At the end of a belt-driven axis in a dispensing robot, an HTD 3M belt, 15 mm wide and 1.2 mm thick between its teeth, turns back through 180 degrees with its teeth inward. Design the part that it runs round: it must keep both runs parallel with those of a 20-tooth pulley whose tread is 18.34 mm across, turn on two 695 bearings (5 x 13 x 4 mm) with a 9 mm long, 7 mm thick spacer between their inner rings, and fit a fork with 17.1 mm between its shims and a back wall 14 mm from the axis. The belt loads it with up to 260 N at 500 rpm, indoors, and 900 are needed a year.

Parallel runs need the pulley's own tread, so I make it 18.34 mm across with 20 grooves, 2 mm wide and 1.2 mm deep, for the teeth. The part is turned from 6061 bar. At 900 a year I avoid gear cutting: twenty 2 mm holes are drilled into the faced bar, and turning the tread opens them into grooves. They therefore run out through the flanges.

The length is 17 mm, which leaves 0.1 mm of play in the fork. Flanges 0.75 mm thick leave 15.5 mm for the belt. At 22 mm across they stand 0.6 mm above its back and clear the fork by 3 mm.

A bearing seat 4 mm deep at each end is 0.01 mm under the 13 mm ring, for a light press. The 9 mm rib between them stops both outer rings, and its 11.6 mm bore clears the spacer. Between seat and groove 1.5 mm of wall remains.

The model, in FreeCAD:

```python
"""Idler. Its grooves take the belt's teeth and run out through the flanges. It runs on two 695 bearings, which stop against its inner rib."""

import math
import FreeCAD as App
import Part
from FreeCAD import Vector

PZ = Vector(0, 0, 1)
BEARING_PRESS = 0.01

BELT_PITCH = 3
PULLEY_TEETH = 20
PULLEY_R = PULLEY_TEETH * BELT_PITCH / math.pi / 2 - 0.38
FLANGE_T = 0.75
IDLER_L = 17
IDLER_FLANGE_D = 22
IDLER_BEARING_W = 4
IDLER_GROOVE_D, IDLER_GROOVE_DEPTH = 2, 1.2  # HTD 3M groove


def turned(profile):
    """A profile of (radius, z) revolved about the z axis."""
    points = [Vector(r, 0, z) for r, z in profile]
    face = Part.Face(Part.makePolygon(points + points[:1]))
    return face.revolve(Vector(0, 0, 0), PZ, 360)


rim, seat = IDLER_FLANGE_D / 2, (13 - BEARING_PRESS) / 2
half = [
    (seat - 0.7, IDLER_L / 2 - IDLER_BEARING_W),
    (seat, IDLER_L / 2 - IDLER_BEARING_W),
    (seat, IDLER_L / 2 - 0.3),
    (seat + 0.3, IDLER_L / 2),
    (rim, IDLER_L / 2),
    (rim, IDLER_L / 2 - FLANGE_T),
    (PULLEY_R, IDLER_L / 2 - FLANGE_T),
]
part = turned(half + [(r, -z) for r, z in reversed(half)])

groove = Part.makeCylinder(
    IDLER_GROOVE_D / 2,
    IDLER_L + 2,
    Vector(PULLEY_R - IDLER_GROOVE_DEPTH + IDLER_GROOVE_D / 2, 0, -IDLER_L / 2 - 1),
)
grooves = [groove.rotated(Vector(0, 0, 0), PZ, i * 360 / PULLEY_TEETH) for i in range(PULLEY_TEETH)]

result = part.cut(grooves)
Part.show(result)
```
